Each motor of a small quadcopter has to be held in its arm so that it can be pushed out and replaced by hand, and so that its vibration, about 370 turns a second, is kept from a gyroscope on the same board.

Interfaces, from the arm's underside upward:
- arm: 1.2 mm thick, with a 9 mm hole in a ring 13.2 mm across
- motor: smooth steel can, 7.0 mm in diameter, running right through and pushed in from above
- a collar 9 mm across on the can comes down to 3.8 mm and should find a seat there
- below the arm, a leg's shoulders begin 5.8 mm from the axis; the leg is soldered to the arm, and its ledge, 5.7 mm below the arm's underside, stops the can's rear

Loads are 0.18 N of thrust upward and 0.95 mN m of torque. It is fitted after all soldering. We need 20,000 a year.

Holding by friction and damping vibration both point to rubber between can and arm. This is a compression-moulded EPDM grommet.

A groove 9 mm in diameter and 1.2 mm high fits the arm's hole. The bore is 6.6 mm, so the 7.0 mm can squeezes the 1.2 mm wall in the groove by 0.2 mm, or 17%. With rubber of about 3 MPa that is 0.5 MPa on 26 mm², and at a friction of 0.5 it holds some 6.5 N, or 23 mN m. Thrust and torque are far below both.

The grommet does not keep the vibration from the gyroscope, and no other shape of it would: the can's rear stands on the leg's ledge, a hard path past the rubber. The rubber is also too stiff: at 3 MPa in compression and 1 MPa in shear, the squeezed wall gives about π × 4 × 1.2 × (3 + 1) / 1.0 = 60 N/mm sideways. Under some 4 g of motor, guard and propeller it resonates near 600 Hz, and it would isolate only above 1.4 times that, not at 370 Hz. To isolate there, it would have to resonate below 370 / 1.4 = 264 Hz, which under 4 g allows only 11 N/mm.

So this need is missed, and the choice is the lead engineer's. The grommet can stay as the motor's holder, but the gyroscope's signal then needs a second-order low-pass filter at about 100 Hz, well below the motor's speed. That lets through 1 / √(1 + 3.7⁴), or 7%, of what reaches the sensor at 370 Hz. It would be asked of the flight program's designer, and has to be proved in flight before the mould is cut. The other way is a leg whose ledge stays clear of the running motor, with a new grommet well below 11 N/mm: at 11 it would still pass all the vibration, and at 7 about 1 / (370² / 210² − 1), or half. The filter is the simpler, as it changes no part.

The lower lip is 11 mm across, which keeps it in the hole and 0.3 mm inside the leg's shoulders. It tapers to 8.8 mm at the bottom so that it starts into the hole easily. The upper flange, 12.6 mm, rests on the ring, and the body rises to 3.8 mm as the collar's seat. A 0.3 mm chamfer leads the can in. Two mould slides form the groove.

The model, in CadQuery:

```python
"""Grommet. z = 0 is the board's underside. The bore is squeezed by the motor's can."""

import cadquery as cq

BOARD_T = 1.2
RING_BORE = 9
GROMMET_D, GROMMET_UP, GROMMET_BORE = 12.6, 2.6, 6.6
GROMMET_LIP_D, GROMMET_LIP_H, GROMMET_CROWN_D, GROMMET_LAND = 11, 1.8, 9.2, 0.6
LEAD_IN = 0.3

bore, groove, top = GROMMET_BORE / 2, RING_BORE / 2, BOARD_T + GROMMET_UP
grommet = (
    cq.Workplane("XZ")
    .moveTo(GROMMET_CROWN_D / 2, top)
    .lineTo(bore + LEAD_IN, top)
    .lineTo(bore, top - LEAD_IN)
    .lineTo(bore, -GROMMET_LIP_H)
    .lineTo(groove - 0.1, -GROMMET_LIP_H)
    .lineTo(GROMMET_LIP_D / 2, -GROMMET_LAND)
    .lineTo(GROMMET_LIP_D / 2, 0)
    .lineTo(groove, 0)
    .lineTo(groove, BOARD_T)
    .lineTo(GROMMET_D / 2, BOARD_T)
    .lineTo(GROMMET_D / 2, BOARD_T + GROMMET_LAND)
    .tangentArcPoint((GROMMET_CROWN_D / 2, top), relative=False)
    .close()
    .revolve(360, (0, 0), (0, 1))
)

result = grommet
```
